- Job: hold the moving end of an energy chain beside a lifting column, and travel with the column's top plate.
- Datum: midway between two M6 threads in the top plate's underside, 28 apart. x points away from the column, y along the line of the threads.
- The chain's end has a flat face at x = 57, towards the column. Its two M5 threads lie at y = -72 and -98, 26.5 below the datum.
- The column's side lies at x = -29. Anything that hangs down beside it must stay 25 clear, for fingers.
- With the column down, a cover lies 108 below the datum.
- Load: about 10 N of chain, cable and hose, and an occasional pull by hand.
- 300 a year.

The load is small, but the chain hangs to one side of its fixing, and people will pull on it. One piece of 4 mm S235, laser cut and bent, reaches across without a weld.

The flat part lies under the top plate on two 6.6 holes and runs diagonally to the chain. There a leg 67 wide turns down to 40 below the datum and offers its outer face to the chain's end, with two 5.5 holes. That leaves 68 above the cover.

A second, short flange along the diagonal edge stiffens the arm against sagging and twisting. It starts far enough out to stay about 26 from the column's side. Powder coating protects the cut edges.

The model, in CadQuery:

```python
"""Chain bracket, drawn in its place with the column down.

The origin is on the column's axis at floor level; the brief's datum lies at (106, 0, 688), with x and y the same way."""

import math
import cadquery as cq

ARM_FOOT = 700
LIFT = 300
CLEAR = {2: 2.4, 3: 3.4, 4: 4.5, 5: 5.5, 6: 6.6, 8: 9, 10: 11}
BASE_D = 196
OUTER = 154
COLUMN_PLATE = 12
INNER_ZS = (216, ARM_FOOT - COLUMN_PLATE)
CHAIN_X, CHAIN_Y, CHAIN_FIXED_Z, BRACKET_T, BRACKET_X, BRACKET_H = 185, -85, 565, 4, 163, 36  # the chain hangs from the bracket
CHAIN_PITCH = 30.5
FALLING_LINKS, RISING_LINKS = 4, 17  # straight links before and after the loop, from the fixed end
X = cq.Vector(1, 0, 0)
Z = cq.Vector(0, 0, 1)


def fold(a, b, out, up, t, height):
    """A square bend with an inner radius of t, from the edge a to b of a sheet's inner face; its leg ends at height above that face."""
    c = math.sqrt(0.5)
    return (
        cq.Workplane(cq.Plane(a, out, out.cross(up)))
        .moveTo(0, -t)
        .threePointArc((2 * t * c, t - 2 * t * c), (2 * t, t))
        .lineTo(2 * t, height)
        .lineTo(t, height)
        .lineTo(t, t)
        .threePointArc((t * c, t - t * c), (0, 0))
        .close()
        .extrude((b - a).Length)
    )


CHAIN_MOVING = cq.Vector(CHAIN_X, CHAIN_Y, CHAIN_FIXED_Z + (RISING_LINKS - FALLING_LINKS) * CHAIN_PITCH - LIFT)
CLAMP_SCREWS = (-13, 13)
LUG_SCREWS = [(BASE_D / 2 + 8, y) for y in (-14, 14)]

t, top, root, knee, front, back = BRACKET_T, INNER_ZS[1], OUTER / 2 + 8, BRACKET_X - 2 * BRACKET_T, CHAIN_Y - 22, CHAIN_Y + 45
a, b = cq.Vector(root, -30, top - t), cq.Vector(knee - 8, CHAIN_Y, top - t)
slant = (b - a).normalized()

plate = (
    cq.Workplane("XY", origin=(0, 0, top - t))
    .polyline([(root, 28), (a.x, a.y), (b.x, b.y), (b.x, front), (knee, front), (knee, back), (b.x, back), (root + 36, 28)])
    .close()
    .extrude(t)
)
stiffener = fold(a + slant * 32, b - slant * 24, slant.cross(Z), Z * -1, t, 20)  # the stiffener passes the column with room for a finger
leg = fold(cq.Vector(knee, front, top - t), cq.Vector(knee, back, top - t), X, Z * -1, t, BRACKET_H)

lug_holes = cq.Workplane("XY", origin=(0, 0, top)).pushPoints(LUG_SCREWS).circle(CLEAR[6] / 2).extrude(-t)
clamp_holes = (
    cq.Workplane("YZ", origin=(BRACKET_X, 0, 0))
    .pushPoints([(CHAIN_Y + y, CHAIN_MOVING.z) for y in CLAMP_SCREWS])
    .circle(CLEAR[5] / 2)
    .extrude(-t)
)

result = plate.union(stiffener).union(leg).cut(lug_holes).cut(clamp_holes)
```
